A gear motor inside a sealed, dry box needs a torque arm. A bore in the box's wall already centres the motor's pilot, so the arm must not fight that bore.

Datum: the output shaft's axis and the gearbox's front face. The pilot is 21.9 mm across; the part that holds it starts 6.5 mm in front of the face. Four M4 threads in the face lie 23 mm to each side, 10 mm above and 36 mm below the axis. The gearbox's underside is 46 mm below the axis.

Four posts in the box end 49 mm below the axis, 30 and 40 mm behind the face and 28.5 mm to each side, for 3.5 mm screws. The box's walls are 38 mm to each side.

Torque is 3 N m, 6 N m at the peak, both ways. 60,000 a year.

An angle of 1.5 mm galvanised sheet does the job; the box is dry, so zinc is protection enough. It is stamped in a progressive die with a single bend.

The upright bolts to the gearbox's face, and the foot turns back under the gearbox to the posts, with 1.5 mm to spare. At 68 mm wide it fits between the walls.

At 6 N m, the screws 57 mm apart take 105 N on each side, or 53 N each. The foot is twisted between bend and screws: 3 × 3,000 / (68 × 1.5²) = 59 MPa at 3 N m. The peak doubles that, which can reach the yield of this soft steel and needs a test.

The thin foot is meant to give a little, so that the wall's bore alone sets the shaft's place. The 22.2 mm eye clears the pilot, and the screw holes have play too.

The model, in CadQuery:

```python
"""Motor bracket. Torque arm of a gear motor, whose pilot is centred by the bore in the box's wall; the foot springs to take up the tolerances.
The output shaft's axis runs along x at y = 0, z = 148; the gearbox's front face is at x = 104 and looks toward +x."""

import cadquery as cq

PULLEY_Z = 148
DRIVE_FACE = 104
GEARBOX_BOLTS = (23, -36, 10)
FOOT_Z, FOOT_SCREWS, FOOT_HOLE, PLATE = 99, ((64, 74), 28.5), 4.2, 1.5
BRACKET_HALF, BRACKET_TOE, BRACKET_TOP, BRACKET_EYE, GEARBOX_HOLE = 34, 58.5, PULLEY_Z + 17, 22.2, 4.5

foot_screws = [(x, s * FOOT_SCREWS[1]) for x in FOOT_SCREWS[0] for s in (1, -1)]
gearbox_bolts = [(s * GEARBOX_BOLTS[0], PULLEY_Z + z) for z in GEARBOX_BOLTS[1:] for s in (1, -1)]

bracket = (
    cq.Workplane("XZ")
    .moveTo(BRACKET_TOE, FOOT_Z)
    .lineTo(DRIVE_FACE - PLATE, FOOT_Z)
    .tangentArcPoint((DRIVE_FACE + PLATE, FOOT_Z + 2 * PLATE), relative=False)
    .lineTo(DRIVE_FACE + PLATE, BRACKET_TOP)
    .lineTo(DRIVE_FACE, BRACKET_TOP)
    .lineTo(DRIVE_FACE, FOOT_Z + 2 * PLATE)
    .tangentArcPoint((DRIVE_FACE - PLATE, FOOT_Z + PLATE), relative=False)
    .lineTo(BRACKET_TOE, FOOT_Z + PLATE)
    .close()
    .extrude(BRACKET_HALF, both=True)
)

drive_holes = (
    cq.Workplane("YZ", origin=(DRIVE_FACE, 0, 0))
    .moveTo(0, PULLEY_Z)
    .circle(BRACKET_EYE / 2)
    .pushPoints(gearbox_bolts)
    .circle(GEARBOX_HOLE / 2)
    .extrude(PLATE)
)
foot_holes = (
    cq.Workplane("XY", origin=(0, 0, FOOT_Z))
    .pushPoints(foot_screws)
    .circle(FOOT_HOLE / 2)
    .extrude(PLATE)
)

result = bracket.cut(drive_holes).cut(foot_holes)
```
